A quadcopter's front and rear arms stick out separately from its body, and their propellers pass only 14 mm apart. One part on each side must tie the two arms together so that they can't swing toward each other.

Take the aircraft's centre as datum, x outward, y fore and aft. The motors are at (166.3, ±133.8). Each arm is 7 mm thick and has a lug with two M3 holes, at (136.2, ±102.2) and (128.9, ±97.3). The part lies on the arms' top faces. M3 screws come up through the lugs, stand 5 mm above that face, and need a thread.

Each motor twists its arm about the vertical with up to 0.9 N m as it speeds up. Knocks against branches come on top. The part sits in the propellers' downwash, so keep it narrow. We need 2,000 a year.

Two screws at each end, 8.8 mm apart, let a flat strip hold the arms' angle as well as their distance. That makes a stiff frame of each side.

The strip is 2 mm phenolic laminate, about 219 mm long. It is only 11.6 wide along the middle, to block little of the downwash, and widens to nearly 20 at the ends, where the screws bring in their moment. A large radius of 30 eases that change. The inner edge is straight.

The holes are 4.2 mm, for knurled press nuts put in from above, so the pilot can free an arm from below without holding a nut. About 2.5 mm of sheet remains round each. A small window lightens each broad end.

It is routed in one set-up with a 2 mm cutter. The trade-off is thickness: in tension the strip is strong, but a hard push along it makes it bow.

The model, in OpenSCAD:

```openscad
// Side brace. x = 0 is its straight inner edge, 122 mm out from the aircraft's centre; z = 0 is the arms' top face.

$fn = 96;
eps = 0.01;

MOTOR_X = 166.3;
MOTOR_Y = 133.8;
ARM_ANGLE = 34.4;
BRACE_T = 2;
PRESS_NUT_HOLE = 4.2;
BRACE_HOLES = [[-42.7, -9], [-51.5, -9]];  // along and across the arm, from the motor
BRACE_X = 122;
BRACE_END = [[11.6, 54, 30], [20.4, 112.2, 2.5], [0, 98.2, 4]];  // x from the straight inner edge, y, corner radius
BRACE_WINDOW = [[10.2, 76, 1.1], [12.5, 76, 1.1], [15.8, 98, 1.2], [10.2, 94, 1.2]];
BEND_STEPS = 24;  // facets in each rounded corner

// x, y of a point on the arm in the +x +y quarter.
function on_arm(along, across) = [
    MOTOR_X + along * cos(ARM_ANGLE) - across * sin(ARM_ANGLE),
    MOTOR_Y + along * sin(ARM_ANGLE) + across * cos(ARM_ANGLE)
];

function other_end(corners) = [
    for (k = [len(corners) - 1 : -1 : 0]) [corners[k][0], -corners[k][1], corners[k][2]]
];

function xy(corner) = [corner[0], corner[1]];
function unit(v) = v / norm(v);

// Points of the arc that rounds a corner, from the side before it to the side after it.
function bend(before, corner, after, radius) =
    let (
        back = unit(before - corner),
        ahead = unit(after - corner),
        half = acos(back * ahead) / 2,
        inward = unit(back + ahead),
        centre = corner + inward * radius / sin(half),
        middle = atan2(-inward[1], -inward[0]),
        swing = (cross(back, ahead) < 0 ? 1 : -1) * (90 - half)
    )
    [for (i = [0 : BEND_STEPS])
        let (a = middle + swing * (2 * i / BEND_STEPS - 1))
        centre + radius * [cos(a), sin(a)]];

// A polygon with a radius at each corner.
module outline(corners) {
    n = len(corners);
    polygon([
        for (k = [0 : n - 1])
            each bend(xy(corners[(k + n - 1) % n]), xy(corners[k]), xy(corners[(k + 1) % n]), corners[k][2])
    ]);
}

BRACE_BOLTS = [for (hole = BRACE_HOLES) on_arm(hole[0], hole[1])];

module brace() {
    difference() {
        linear_extrude(BRACE_T)
            outline(concat(other_end(BRACE_END), BRACE_END));

        for (window = [BRACE_WINDOW, other_end(BRACE_WINDOW)])
            translate([0, 0, -eps])
                linear_extrude(BRACE_T + 2 * eps)
                    outline(window);

        for (bolt = BRACE_BOLTS, end = [1, -1])
            translate([bolt[0] - BRACE_X, end * bolt[1], -eps])
                cylinder(d = PRESS_NUT_HOLE, h = BRACE_T + 2 * eps);
    }
}

brace();
```
